Spherical fuel tanks sit partly sunk through the floor of a lunar craft. This part joins one tank to the floor.

Datum: the tank's centre.
- Tank: titanium, 300 mm outside, 1.2 mm wall. The joint to it is permanent and must not pierce it.
- Floor: 2 mm aluminium, its upper face 118 mm below the centre, with a 200 mm opening. Six 5.5 mm holes lie evenly on a 220 mm circle, the first 15 degrees from the x axis towards the y axis; these two axes point straight at the two upright webs beside the tank.
- M5 x 10 screws come from below, through a 1 mm stone guard and the floor. Nobody can reach a nut from above.
- The tank's insulation begins 5.5 mm above the floor.
- A full tank of about 13 kg presses with some 130 N at landing.
- Eight a year, for a tank that can be taken out again.

The part must weld to a titanium tank and unscrew from an aluminium floor. A flat ring of titanium grade 2 does both, and a laser cuts it from 5 mm plate.

The bore is 197.4 mm. The sphere is 98.65 mm in radius at the ring's upper face, so the upper inner edge meets it with about 0.05 mm to spare. That is a close fit for a weld, and it sets the tank's height without a jig. Lower down the sphere curves away.

The outside is 236 mm, which gives an 18 mm wide seat round the floor's 200 mm opening.

Six M5 threads on the 220 mm circle take the screws from below. After guard and floor, 7 mm of screw is left, so the thread is engaged over the full 5 mm, one diameter. At landing the tank presses the ring onto the floor, so the screws carry none of the 130 N. The plate stays under the insulation by 0.5 mm.

The model, in CadQuery:

```python
"""Tank ring. z = 0 is its underside, which lies on the floor 118 mm below the tank's centre; z points up. BELLY, WALL_LOW and TANK_Z are heights over the ground."""

import math
import cadquery as cq

BELLY = 465
FLOOR_T = 2
WALL_LOW = BELLY + FLOOR_T
TANK_D = 300
TANK_Z = 585
TANK_RING_D = 236
TANK_RING_T = 5
TANK_PCD = 220
TANK_SCREWS = 6


def tank_radius(z):
    return math.sqrt((TANK_D / 2) ** 2 - (z - TANK_Z) ** 2)


ring = (
    cq.Workplane("XY")
    .circle(TANK_RING_D / 2)
    .circle(round(tank_radius(WALL_LOW + TANK_RING_T) + 0.05, 1))
    .polarArray(TANK_PCD / 2, 15, 360, TANK_SCREWS)
    .circle(2.5)
    .extrude(TANK_RING_T)
)

result = ring
```
